A cobot must feel a touch, so each of its two largest joints needs a piece between gear and driven link that strain gauges can read, undisturbed by loads that tilt the link. With the link's face as zero, the link centres by a spigot 119.85 mm in diameter and 2.5 mm deep and is held by twelve M8 screws and a 6 mm dowel on a 136 mm circle; the screws also clamp the output bearing's inner ring, whose bore is 120 mm and whose face lies at 14 mm. The gear's cup (80 mm boss, eight M10 on a 60 mm circle) seats at 18 mm, a 40 mm tube is pressed through the middle, a lip seal runs on a 151 mm rim, the torque peaks at 1,140 N m either way, grease fills the gear's side, a rubber ring (80 mm bore, 119.85 mm outside, 1.5 mm thick) is glued on at 16 mm to keep it there, and 400 are needed a year.

Tilting loads have to pass the gauges by. The rim is therefore clamped between link and bearing, and only the gear's torque crosses from hub to rim, through four beams.

Each beam is 12 mm wide and 13 mm deep, at a mean radius of 49 mm. At the peak it carries 1,140 / (4 x 0.049) = 5.8 kN, or 5,800 / 156 = 37 MPa of mean shear. With a shear modulus of 80 GPa that is a strain of about 0.0005: enough to read, and far below what 42CrMo4 bears.

The wheel is turned, so pilots and faces run true to each other. Then four curved windows, 14 mm wide with round ends, are milled through to leave the beams. A 3 mm recess on the link's side takes the spigot and gives the gauges a flat face away from the grease. On the other side a 2 mm step centres the bearing, and the rubber ring glued to its face shuts the windows, which would otherwise let the grease through to the gauges.

The model, in CadQuery:

```python
"""Torque sensor 45."""

import math
import cadquery as cq

PILOT_PLAY = 0.05
LEAD_IN = 0.5
RECESS = 3

tube_d = 40
sensor_d, sensor_t = 151, 14
hub_d = 80
window_r, window_w = 49, 14
beam = 12
dowel = 6
out_pcd, out_m, out_n = 136, 8, 12
bearing_bore = 120
gear_start = 18
flex_pcd, flex_m, flex_n = 60, 10, 8
CLEARANCE = {2.5: 2.9, 3: 3.4, 4: 4.5, 5: 5.5, 6: 6.6, 8: 9, 10: 11, 12: 13.5, 16: 17}


def half_section(start, outside, inside=(), lead_in=LEAD_IN):
    """The half section of a turned piece from z = start: (diameter, to z) of each step outside and inside, with a lead-in on each edge."""
    def stairs(steps):
        return [(d / 2, z) for (d, end), begin in zip(steps, [start, *(s[1] for s in steps)]) for z in (begin, end)]
    corners = [cq.Vector(*p) for p in stairs(outside) + stairs(inside or [(0, outside[-1][1])])[::-1]]
    points = []
    for a, b, c in zip(corners[-1:] + corners, corners, corners[1:] + corners[:1]):
        size = min(lead_in, round(0.4 * min((b - a).Length, (c - b).Length), 1))
        edge = b.x > 0 and size >= 0.2 and (b - a).cross(c - b).z > 0
        points += [b + (a - b).normalized() * size, b + (c - b).normalized() * size] if edge else [b]
    return cq.Workplane("XZ").polyline([(p.x, p.y) for p in points]).close()


def drill(pcd, count, d, depth, start=None):
    """Drills for holes on a circle, half a pitch off the x axis unless a start is given."""
    start = 180 / count if start is None else start
    return cq.Workplane("XY").polarArray(pcd / 2, start, 360, count).circle(d / 2).extrude(depth)


def window_arcs():
    """Start and end angle of the four windows between the sensor's beams."""
    margin = math.degrees((beam + window_w) / 2 / window_r)
    return [(90 * k + margin, 90 * (k + 1) - margin) for k in range(4)]


def window(start, end):
    """A curved slot with round ends, centred on the window circle."""
    def polar(r, angle):
        return r * math.cos(math.radians(angle)), r * math.sin(math.radians(angle))
    inner, outer = window_r - window_w / 2, window_r + window_w / 2
    middle = (start + end) / 2
    return (
        cq.Workplane("XY")
        .moveTo(*polar(inner, start))
        .threePointArc(polar(inner, middle), polar(inner, end))
        .tangentArcPoint(polar(outer, end), relative=False)
        .threePointArc(polar(outer, middle), polar(outer, start))
        .tangentArcPoint(polar(inner, start), relative=False)
        .close()
        .extrude(gear_start)
    )


outside = [(sensor_d, sensor_t), (bearing_bore - PILOT_PLAY, sensor_t + 2), (hub_d, gear_start)]
sensor = half_section(0, outside, [(bearing_bore, RECESS), (tube_d, gear_start)]).revolve(360, (0, 0, 0), (0, 1, 0))
for start, end in window_arcs():
    sensor = sensor.cut(window(start, end))
sensor = (
    sensor
    .cut(drill(out_pcd, out_n, CLEARANCE[out_m], sensor_t))
    .cut(drill(out_pcd, 1, dowel, sensor_t, start=0))
    .cut(drill(flex_pcd, flex_n, CLEARANCE[flex_m], gear_start))
)

result = sensor
```
